- Job: block between the magnetic base and the slides of a hand-worked probe positioner. It covers a turning magnet rotor and leads flux from the rotor's rim into the steel plate below.
- Datum: rotor axis; underside at z = 0; x to the rear.
- Below: ground steel plate, 60 mm wide, ending at x = 21, with a 47 mm bore. Four M4 screws rise through it at x ±15, y ±24.5 and project 4.5 mm.
- Inside: rotor 45 mm across, top at z = 6.25; pivot screw head 10 mm across, top at z = 6.95.
- Above: a slide plate, 60 × 60 mm, which must sit level. Four M4 screws on a 50 mm square project 5 mm down.
- Load: 140 N upward before the base lets go; 0.64 N m from the probe arm.
- Clean room. 400 a year.

The block must be stiff, level and magnetic, so it is solid steel C45, 60 × 60 × 10 mm, milled and blackened. Both joint faces are ground, since any tilt here tilts every axis above.

One round pocket from below, 46 mm across and 7.5 mm deep, takes the rotor. It leaves 0.5 mm around the rim, a short gap for the flux, and 0.55 mm over the pivot screw's head. The roof is 2.5 mm thick.

All the threads lie outside the pocket. The lower four are 5.8 mm deep and leave 3.7 mm of wall to it. The upper four sit in the corners, 6.2 mm deep; their drill holes end 2.4 mm above the underside, so the lower face stays whole there. At 140 N each lower screw carries 35 N, which is little for M4.

The model, in FreeCAD:

```python
"""Magnet housing."""

import FreeCAD as App
import Part
from FreeCAD import Vector


class Screw:
    """An ISO 4762 size."""

    def __init__(self, d, pitch):
        self.d = d
        self.pitch = pitch


M4 = Screw(4, 0.7)
EDGE = 0.3
CORNER = 0.5
STAGE = 60
HALF = STAGE / 2
MOUNT = 25  # stack joints: four M4 on a square of 50
MOUNT_THREAD = 6.2
HOUSING_H = 10
CAVITY_D = 46
CAVITY_H = 7.5
SOLE_SCREW_X = 15
SOLE_SCREW_Y = 24.5
HOUSING_THREAD = 5.8
UP, DOWN = Vector(0, 0, 1), Vector(0, 0, -1)
SIDES = (-1, 1)
MOUNTS = [(i * MOUNT, j * MOUNT) for i in SIDES for j in SIDES]
SOLE_SCREWS = [(i * SOLE_SCREW_X, j * SOLE_SCREW_Y) for i in SIDES for j in SIDES]


def level(z, points):
    return [Vector(x, y, z) for x, y in points]


def drilled(shape, places, normal, d, depth):
    """Blind holes from a face, whose normal points out of it."""
    return shape.cut([Part.makeCylinder(d / 2, depth, p, normal * -1) for p in places])


def tapped(shape, places, normal, size, depth):
    """Blind threads; the tap drill goes two pitches deeper."""
    shape = drilled(shape, places, normal, size.d, depth)
    return drilled(shape, places, normal, size.d - size.pitch, depth + 2 * size.pitch)


def plate(length, height, edge=EDGE):
    """A blank of the stack's width whose rear end lies at x = HALF."""
    front = HALF - length
    outline = [
        Vector(front + CORNER, -HALF, 0),
        Vector(HALF - CORNER, -HALF, 0),
        Vector(HALF, -HALF + CORNER, 0),
        Vector(HALF, HALF - CORNER, 0),
        Vector(HALF - CORNER, HALF, 0),
        Vector(front + CORNER, HALF, 0),
        Vector(front, HALF - CORNER, 0),
        Vector(front, -HALF + CORNER, 0),
    ]
    face = Part.Face(Part.makePolygon(outline + outline[:1]))
    blank = face.extrude(Vector(0, 0, height))
    rims = [e for e in blank.Edges if e.BoundBox.ZLength < height / 2]
    return blank.makeChamfer(edge, rims)


housing = plate(STAGE, HOUSING_H)
housing = drilled(housing, level(0, [(0, 0)]), DOWN, CAVITY_D, CAVITY_H)
housing = tapped(housing, level(0, SOLE_SCREWS), DOWN, M4, HOUSING_THREAD)
housing = tapped(housing, level(HOUSING_H, MOUNTS), UP, M4, MOUNT_THREAD)

result = housing
Part.show(result)
```
